Design the housing section that takes all thrust in an electric rod cylinder: 1,650 N in service and up to 8 kN in an overrun, toward the rear. It is 64 mm square and 30 mm long between a main tube (56 mm bore) and a rear cover (54 mm bore), both sealed against washing. Measured from its front face, a bearing pair of 40 mm outside diameter lies from 11 to 35 mm, with an M42 × 1 clamp ring, 8 mm long, ahead of it. A brake with a 33 mm pilot seats at 48 mm, on three M3 screws on a 39 mm circle. A 30 mm socket must reach the bearing nut from the rear. Four M5 tie rods arrive from the front on a 51 mm square; four M5 cover screws from the rear, at 27 and 14.5 mm from the centre lines, in quarter turns. Each joint has a 3 mm dowel. Two lead pairs cross at 23.4 mm radius, from a plug held by two M2.5 screws. 1,000 a year.

The bearing seat sets the line of the whole rotor, so seat, clamp thread and front spigot are turned in one chucking. Sawn 6061-T6 square bar needs no tooling and takes the threads well.

The 40 mm seat runs from 12 to 35 mm, 1 mm shorter than the pair, so the clamp ring presses on the bearing and not on the block. Behind it the bore narrows to 33 mm. Less the bearing's broken edge and the 34.3 mm opening of its outer ring on this side, that shoulder carries the overrun on π/4 × (39² − 34.3²) = 271 mm², about 30 MPa, and the same bore admits the socket and centres the brake.

The front spigot is 7 mm long; the rear one is 18 mm, which brings its end to the brake's seat. Each has an O-ring groove. The leads pass through two 3.2 mm holes, which leave about 0.8 mm to the clamp thread and to the rear groove, so their position matters. All screw holes for the housing are blind.

CAD program (build123d, mm):

```python
"""Bearing block."""

import math
from build123d import *

COARSE = {2.5: 0.45, 3: 0.5, 5: 0.8}  # ISO metric pitches
SLIP = 0.04  # play of a spigot, off the shaft
BREAK = 0.3  # broken edge
LEAD_IN = 0.5
M2_5 = 2.5
M3 = 3
M5 = 5
REAMING = 0.2  # left for a reamer, on the diameter
FRAME, FRAME_R = 64, 4
HEAD_L = 27
TUBE_L = 361
BLOCK_L = 30
X_TUBE = HEAD_L
X_BLOCK = X_TUBE + TUBE_L
SEAM = 0.3  # chamfer round head, block and cover
SPIGOT_D, COVER_SPIGOT_D = 56, 54  # head and block in the tube, block in the cover
GLAND_DEPTH = 1.15
GLAND_W = 2
GLAND_AT = 2.5  # from a spigot's shoulder to its groove
DOWEL_D = 3
DOWEL_HOLE = 7
TUBE_DOWEL, COVER_DOWEL = (17, 27.5), (-17, 27.5)
TIE_PITCH = 51
TIE_TAP = 12
THRUST_BEARING = (17, 40, 12)
X_PAIR = 399
X_PAIR_END = X_PAIR + 2 * THRUST_BEARING[2]
BLOCK_SPIGOT_FRONT, BLOCK_SPIGOT_REAR, BLOCK_BORE = 7, 18, 33
SEAT_FROM, SEAT_TO = X_PAIR - X_BLOCK + 1, X_PAIR_END - X_BLOCK  # the pair stands proud of its seat, for the clamp ring
CLAMP_THREAD = 42
PASSAGE_D, PASSAGE_R, PASSAGE_ANGLES = 3.2, 23.4, (120, 135)  # brake pair, thermal pair
LINK_ANGLE = sum(PASSAGE_ANGLES) / 2
LINK_R = 24.3
LINK_SPREAD = 22
LINK_TAP = 5.5
BRAKE_PCD = 39
BRAKE_TAP = 7.5
BRAKE_ANGLES = (90, 210, 330)
COVER_SCREW = (-27, 14.5)  # the near one
COVER_TAP = 15


def polar(radius, angle):
    return radius * math.cos(math.radians(angle)), radius * math.sin(math.radians(angle))


def square(across, high=None):
    """The corners of a rectangle about the origin, counterclockwise."""
    return [(i * across / 2, j * (high or across) / 2) for i, j in ((1, 1), (-1, 1), (-1, -1), (1, -1))]


TIES = square(TIE_PITCH)
BRAKE_SCREWS = [polar(BRAKE_PCD / 2, a) for a in BRAKE_ANGLES]
PASSAGES = [polar(PASSAGE_R, a) for a in PASSAGE_ANGLES]
LINK_SCREWS = [polar(LINK_R, LINK_ANGLE + side * LINK_SPREAD) for side in (-1, 1)]
QUARTERS = (0, 90, 180, 270)
COVER_SCREWS = [tuple(Vector(*COVER_SCREW).rotate(Axis.Z, a))[:2] for a in QUARTERS]


def chamfered(outline):
    """The corners (diameter, z) of a turned outline; a third number chamfers that corner."""
    corners = []
    for k, (d, z, *size) in enumerate(outline):
        for other in (outline[k - 1], outline[(k + 1) % len(outline)]) if size else ():
            way = Vector((other[0] - d) / 2, other[1] - z).normalized() * size[0]
            corners.append((d + 2 * way.X, z + way.Y))
        if not size:
            corners.append((d, z))
    return corners


def half_section(*outline):
    """The sketch to revolve about z."""
    with BuildSketch(Plane.XZ) as sketch:
        with BuildLine():
            Polyline([(d / 2, z) for d, z in chamfered(outline)], close=True)
        make_face()
    return sketch.sketch


def frame_section():
    with BuildSketch() as sketch:
        RectangleRounded(FRAME, FRAME, FRAME_R)
    return sketch.sketch


def groove(d, z, width=GLAND_W, depth=GLAND_DEPTH):
    """A groove round a spigot, from z on; for an O-ring unless its sizes are given."""
    return half_section((d, z), (d, z + width), (d - 2 * depth, z + width), (d - 2 * depth, z))


def drilled(thread, depth):
    """How deep the tap drill goes for a thread of that depth."""
    return depth + 2 * COARSE[thread]


def tapped(thread, depth):
    """Sizes of a blind tapped hole: the thread at its major diameter, and the tap drill beyond it."""
    return dict(radius=(thread - COARSE[thread]) / 2, counter_bore_radius=thread / 2, counter_bore_depth=depth, depth=drilled(thread, depth))


def reamed():
    """Sizes of a blind hole that a dowel is pressed into."""
    return dict(radius=(DOWEL_D - REAMING) / 2, counter_bore_radius=DOWEL_D / 2, counter_bore_depth=DOWEL_HOLE, depth=DOWEL_HOLE + 1)


def from_front(z, places):
    """Places on a face that looks toward the rod."""
    return [Location((x, y, z), (180, 0, 0)) for x, y in places]


def from_rear(z, places):
    return [Location((x, y, z)) for x, y in places]


front, rear = -BLOCK_SPIGOT_FRONT, BLOCK_L + BLOCK_SPIGOT_REAR
with BuildPart() as block:
    extrude(frame_section(), amount=BLOCK_L)
    ends = block.edges().group_by(Axis.Z)
    chamfer(ends[0] + ends[-1], SEAM)
    revolve(half_section((0, front), (SPIGOT_D - SLIP, front, LEAD_IN), (SPIGOT_D - SLIP, 0), (0, 0)))
    revolve(half_section((0, BLOCK_L), (COVER_SPIGOT_D - SLIP, BLOCK_L), (COVER_SPIGOT_D - SLIP, rear, LEAD_IN), (0, rear)))
    revolve(groove(SPIGOT_D, -GLAND_AT - GLAND_W), mode=Mode.SUBTRACT)
    revolve(groove(COVER_SPIGOT_D, BLOCK_L + GLAND_AT), mode=Mode.SUBTRACT)
    revolve(half_section(  # the clamp ring's thread and its relief, the bearings' seat, room for the nuts
        (0, front), (CLAMP_THREAD, front), (CLAMP_THREAD, SEAT_FROM), (THRUST_BEARING[1], SEAT_FROM, LEAD_IN), (THRUST_BEARING[1], SEAT_TO),
        (BLOCK_BORE, SEAT_TO), (BLOCK_BORE, rear - BREAK), (BLOCK_BORE + 2 * BREAK, rear), (0, rear)), mode=Mode.SUBTRACT)
    with Locations(from_front(front, PASSAGES) + from_rear(rear, PASSAGES)):
        CounterSinkHole(PASSAGE_D / 2, PASSAGE_D / 2 + BREAK, counter_sink_angle=90)
    with Locations(from_front(0, TIES)):
        CounterBoreHole(**tapped(M5, TIE_TAP))
    with Locations(from_front(front, LINK_SCREWS)):
        CounterBoreHole(**tapped(M2_5, LINK_TAP))
    with Locations(from_front(0, [TUBE_DOWEL]) + from_rear(BLOCK_L, [COVER_DOWEL])):
        CounterBoreHole(**reamed())
    with Locations(from_rear(BLOCK_L, COVER_SCREWS)):
        CounterBoreHole(**tapped(M5, COVER_TAP))
    with Locations(from_rear(rear, BRAKE_SCREWS)):
        CounterBoreHole(**tapped(M3, BRAKE_TAP))

result = block.part
```
